A cabinet's removable side panel, about 7 kg and 19 mm deep from the wall's outer face, needs a ledge to stand on at the bottom of its opening. The opening is 520 mm long and its lower edge is the datum height; the wall is 2 mm steel and continues 100 mm down from there. The panel drops over two 5 mm pins welded on the ledge, 180 each side of the middle and 10 in from the wall's inner face. Inside the cabinet a transformer clamp stands 42 mm from that inner face. The ledge is welded to the wall and powder coated with it. The yearly need is 600.

The panel puts only about 35 N on each pin, so stiffness and weld access settle this part, not strength. A plain angle does it: 2 mm DC01, the same sheet as the wall, cut and bent once.

The upper leg is the ledge. It lies level with the opening's edge and reaches 38 mm in from the wall's inner face. That lies under the full depth of the panel, leaves 28 mm of sheet behind the pins, and stays 4 mm clear of the transformer clamp. The other leg hangs 25 mm down the inside of the wall and gives a flat strip for spot welds, out of sight from outside.

The length is the opening's own 520 mm, so the ledge also stiffens the cut edge from end to end. There are no holes: the pins are welded on.

The model, in OpenSCAD:

```openscad
// Sill.

$fn = 96;

FRAME = 2;
FLANGE = 40;
BAY_W = 520;
RAIL_FLANGE = 25;

// Points of a quarter arc about c, from angle a to angle b.
function arc(c, r, a, b, n = $fn / 4) =
    [for (i = [0 : n]) let (w = a + (b - a) * i / n) c + r * [cos(w), sin(w)]];

// Section of an angle in sheet t, bent with an inside radius of t.
module bent(leg, foot, t) {
    centre = [2 * t, -2 * t];
    polygon(concat(
        [[leg, 0]],
        arc(centre, 2 * t, 90, 180),
        [[0, -foot], [t, -foot]],
        arc(centre, t, 180, 90),
        [[leg, -t]]
    ));
}

// Along x about its outside corner: the foot lies on y = 0, the leg on z = 0.
module folded_angle(leg, foot, length, t = FRAME) {
    rotate([90, 0, 90])
        linear_extrude(height = length, center = true)
            bent(leg, foot, t);
}

// Lines the side panel's opening.
module bay_angle(length) {
    folded_angle(FLANGE - FRAME, RAIL_FLANGE, length);
}

module sill() {
    bay_angle(BAY_W);
}

sill();
```
